Five equal toothed pulleys serve three belt drives in a robot's elbow and wrist.

- Belts: HTD 5M, 9 mm wide. One pulley drives a 28-tooth wheel with a reduction of 1.4; the other four work in pairs at 1:1.
- Shafts: 8 mm, with a flat 3.5 mm from the axis.
- Torque up to 1.9 N m, reversing; up to 5,800 rpm.
- Room: 21 mm along the shaft from its shoulder, 40 mm across. On one shaft the first 2 mm lie in a 14 mm bore; on another the pulley's end may touch only a bearing's inner ring, 11.5 mm across.
- The belt must not run off either side.
- Belt and pulleys are slid onto their shafts together, so the fixing has to be reached from the side, between the belt's strands.
- 1,000 a year.

28 teeth over 1.4 gives 20 teeth, and the same wheel then suits the 1:1 pairs. At 5 mm pitch its outside diameter is 30.7 mm. The belt pull is 1.9 / 0.0159 = 120 N, shared by about nine teeth, so aluminium is strong enough and keeps the inertia low.

The body is turned from bar and its grooves are milled. One flange, 35 mm across, is part of it. The other end stays open so that the cutter can enter, and has a 22 mm spigot for a pressed-on flange ring. The toothed part is 10 wide for the 9 mm belt.

An 11 mm hub, 4 long, fits the 14 mm bore and the bearing's inner ring, but has too little metal for a useful thread. The M4 set screw therefore goes in through the bottom of a groove. An 8 mm screw on the flat ends 1.7 mm below that bottom, clear of the belt. The whole pulley is 17 mm long.

CAD program (build123d, mm):

```python
"""Pulley."""

import math
from typing import NamedTuple
from build123d import *

PITCH = {3: 0.5, 4: 0.7, 5: 0.8, 6: 1, 8: 1.25, 10: 1.5, 12: 1.75, 16: 1.5, 20: 1.5}
PRESS = 0.06
SMALL_LEAD = 0.5


class Holes(NamedTuple):
    """Like holes in one face, whose z points out of the metal. sink: a counterbore of that diameter, from that height down to the face."""
    face: Plane
    spots: list
    d: float
    depth: float
    kind: str = "drilled"
    sink: tuple = None


def facing(way, x=0, y=0, z=0):
    """The face at x, y, z that looks that way; u is x on faces along y and z, and y on faces along x."""
    normal = Vector(*(int(way[0] + "1") * (way[1] == a) for a in "XYZ"))
    return Plane((x, y, z), (0, 1, 0) if way[1] == "X" else (1, 0, 0), normal)


BELT_PITCH = 5
BELT_W = 9
PITCH_LINE = 0.57
SMALL_TEETH, LARGE_TEETH = 20, 28
GROOVE_R, GROOVE_DEPTH, GROOVE_FLARE, TIP_R = 1.6, 2.16, 6, 0.48  # HTD 5M groove: root radius, depth, lean of each flank, tip radius
SMALL_OD, LARGE_OD = (round(n * BELT_PITCH / math.pi - 2 * PITCH_LINE, 1) for n in (SMALL_TEETH, LARGE_TEETH))
PULLEY = dict(bore=8, hub_d=11, hub=4, flange_d=35, flange=1.5, teeth=10, spigot_d=22)
PULLEY_L = PULLEY["hub"] + PULLEY["teeth"] + 2 * PULLEY["flange"]
BELT_AT = PULLEY["hub"] + PULLEY["flange"] + (PULLEY["teeth"] - BELT_W) / 2
PULLEY_SCREW = Holes(facing("+X", x=SMALL_OD / 2, z=BELT_AT + BELT_W / 2), [(0, 0)], 4, (SMALL_OD - PULLEY["bore"]) / 2 + 1, "tapped through")


def half_section(points, plane):
    with BuildSketch(Plane(plane.origin, plane.x_dir, -plane.y_dir)) as section:
        Polygon(*points, align=None)
    return section.sketch


def spin(points, plane=Plane.XY, mode=Mode.ADD):
    """Revolves an outline of (radius, height) about the plane's z axis."""
    revolve(half_section(points, plane), Axis(plane.origin, plane.z_dir), mode=mode)


def hole_section(holes):
    """Half of a hole's section. Blind holes are drilled deeper than their thread or fit, and end in the drill's point."""
    r, depth = holes.d / 2, holes.depth
    top = [(0, holes.sink[1]), (holes.sink[0] / 2, holes.sink[1]), (holes.sink[0] / 2, 0), (r, 0)] if holes.sink else [(0, 1), (r, 1)]
    if holes.kind == "tapped":
        core, floor = r - PITCH[holes.d] / 2, depth + 2 * PITCH[holes.d]
        return top + [(r, -depth), (core, -depth), (core, -floor), (0, -floor - 0.36 * core)]
    if holes.kind == "reamed":
        return top + [(r, -depth), (r - 0.1, -depth), (r - 0.1, -depth - 1), (0, -depth - 1 - 0.36 * (r - 0.1))]
    if holes.kind == "reamed to the point":
        return top + [(r, -depth), (r - 0.1, -depth), (0, -depth - 0.6 * (r - 0.1))]
    return top + ([(r, 0.6 * r - depth), (0, -depth)] if holes.kind == "blind" else [(r, -depth - 0.01), (0, -depth - 0.01)])


def drill(*groups):
    """Cuts groups of holes into the piece that is being built."""
    cutters = []
    for holes in groups:
        cutter = Solid.revolve(half_section(hole_section(holes), Plane.XY).face(), 360, Axis.Z)
        cutters += [holes.face.location * Pos(u, v) * cutter for u, v in holes.spots]
    add(cutters, mode=Mode.SUBTRACT)


def groove_flank(od, grow=0):
    """One side of a groove that lies on +x, from its root to the tooth's tip, moved so far into the gap: the root's middle and end, and the start, middle and end of the tip's round."""
    root, lean = Vector(od / 2 - GROOVE_DEPTH + GROOVE_R, 0), math.radians(GROOVE_FLARE)
    along, aside = Vector(math.cos(lean), math.sin(lean)), Vector(-math.sin(lean), math.cos(lean))
    foot = root + aside * (GROOVE_R + TIP_R)
    tip = foot + along * (math.sqrt(foot.dot(along) ** 2 + (od / 2 - TIP_R) ** 2 - foot.length ** 2) - foot.dot(along))
    ways = (-aside, (tip.normalized() - aside).normalized(), tip.normalized())
    return [root - Vector(GROOVE_R - grow, 0), root + aside * (GROOVE_R - grow), *(tip + way * (TIP_R + grow) for way in ways)]


def grooves(od, teeth, start, end):
    """Cuts a pulley's grooves; the first lies on +x."""
    root, *side = groove_flank(od + 0.02)  # the tip's round runs out just above the land
    sides = [[Vector(p.X, s * p.Y) for p in (*side, side[-1] * 1.1)] for s in (1, -1)]
    with BuildSketch() as gap:
        with BuildLine():
            ThreePointArc(sides[0][0], root, sides[1][0])
            for points in sides:
                Line(*points[:2])
                ThreePointArc(*points[1:4])
            Polyline(*sides[0][3:], *sides[1][:2:-1])
        make_face()
    with BuildSketch(Plane.XY.offset(start)) as gaps:
        with PolarLocations(0, teeth):
            add(gap.sketch)
    extrude(gaps.sketch, end - start, dir=(0, 0, 1), mode=Mode.SUBTRACT)


TEETH_FROM = PULLEY["hub"] + PULLEY["flange"]
TEETH_TO = TEETH_FROM + PULLEY["teeth"]
PULLEY_OUT = [(PULLEY["hub_d"] / 2, 0), (PULLEY["hub_d"] / 2, PULLEY["hub"]), (PULLEY["flange_d"] / 2, PULLEY["hub"]), (PULLEY["flange_d"] / 2, TEETH_FROM), (SMALL_OD / 2, TEETH_FROM),
              (SMALL_OD / 2, TEETH_TO), ((PULLEY["spigot_d"] + PRESS) / 2, TEETH_TO), ((PULLEY["spigot_d"] + PRESS) / 2, PULLEY_L - 0.3), (PULLEY["spigot_d"] / 2 - 0.3, PULLEY_L)]
PULLEY_IN = [(PULLEY["bore"] / 2 + out, z) for out, z in ((SMALL_LEAD, PULLEY_L), (0, PULLEY_L - SMALL_LEAD), (0, SMALL_LEAD), (SMALL_LEAD, 0))]

with BuildPart() as pulley:
    spin(PULLEY_OUT + PULLEY_IN)
    grooves(SMALL_OD, SMALL_TEETH, TEETH_FROM, TEETH_TO)
    drill(PULLEY_SCREW)

result = pulley.part
```
